- Short vacuum line between a furnace's closure cup and the tee that carries its pump valve.
- Both neighbours end in KF16 flanges to ISO 2861, on one axis, with faces 32.9 apart and bores of 16.
- A centring ring with a 3.9 web sits in each joint. Hinged clamps, reaching 6 beyond the web, close round both.
- The tee and its fittings, up to 1 kg, hang about 75 beyond this part's middle.
- High vacuum to 10⁻⁵ mbar, or argon slightly above atmosphere. No trapped gas, no paint.
- 40 are needed each year.

The two centring rings take 7.8 of the 32.9 mm, so the part is 25.1 mm long. The clamps cover 6 mm at each end and leave 13 mm free between them.

It is turned from one bar of 304. At this length a tube with two welded flanges would add two vacuum welds and save little metal. Electropolishing leaves a smooth surface that gives off little gas.

Each end has the standard 30 mm rim, a 17.2 mm recess for the ring and a 15° back for the clamp. The 16 mm bore matches its neighbours'. Between the flanges the outside is grooved to 20 mm, which gives the clamps room and leaves a 2 mm wall. The hanging tee bends that wall, at its end next to the cup, with 10 N × 83 mm = 830 N mm, under 2 MPa.

CAD program (FreeCAD, mm):

```python
"""Branch nipple."""

import FreeCAD as App
import Part
from FreeCAD import Vector
from math import radians, tan

KF16 = (30, 17.2)
KF_RIM, KF_RECESS, KF_WEB, KF_SLOPE = 3, 2.5, 3.9, tan(radians(15))
BRANCH_D = 20
BRANCH_BORE = 16
BRANCH_CLAMPS = (96, 125)


def across(size, middle=0):
    return middle - size / 2, middle + size / 2


def turned(points):
    """Revolves an outline of radii and heights about z."""
    corners = [Vector(r, 0, z) for r, z in points]
    profile = Part.Face(Part.makePolygon(corners + corners[:1]))
    return profile.revolve(Vector(0, 0, 0), Vector(0, 0, 1), 360)


def clamp_face(size, tube, bore, z, way=1):
    """The outline of a clamp flange whose face lies at z, from the tube's outside round to its bore."""
    outside, recess = (d / 2 for d in size)
    points = [
        (tube / 2, KF_RIM + (outside - tube / 2) * KF_SLOPE),
        (outside, KF_RIM),
        (outside, 0),
        (recess, 0),
        (recess, KF_RECESS),
        (bore / 2, KF_RECESS),
    ]
    return [(r, z - way * depth) for r, depth in points]


def make_branch_nipple():
    """KF16 at both ends."""
    low, high = across(BRANCH_CLAMPS[1] - BRANCH_CLAMPS[0] - KF_WEB)
    return turned(clamp_face(KF16, BRANCH_D, BRANCH_BORE, low, -1)[::-1] + clamp_face(KF16, BRANCH_D, BRANCH_BORE, high))


result = make_branch_nipple()
Part.show(result)
```
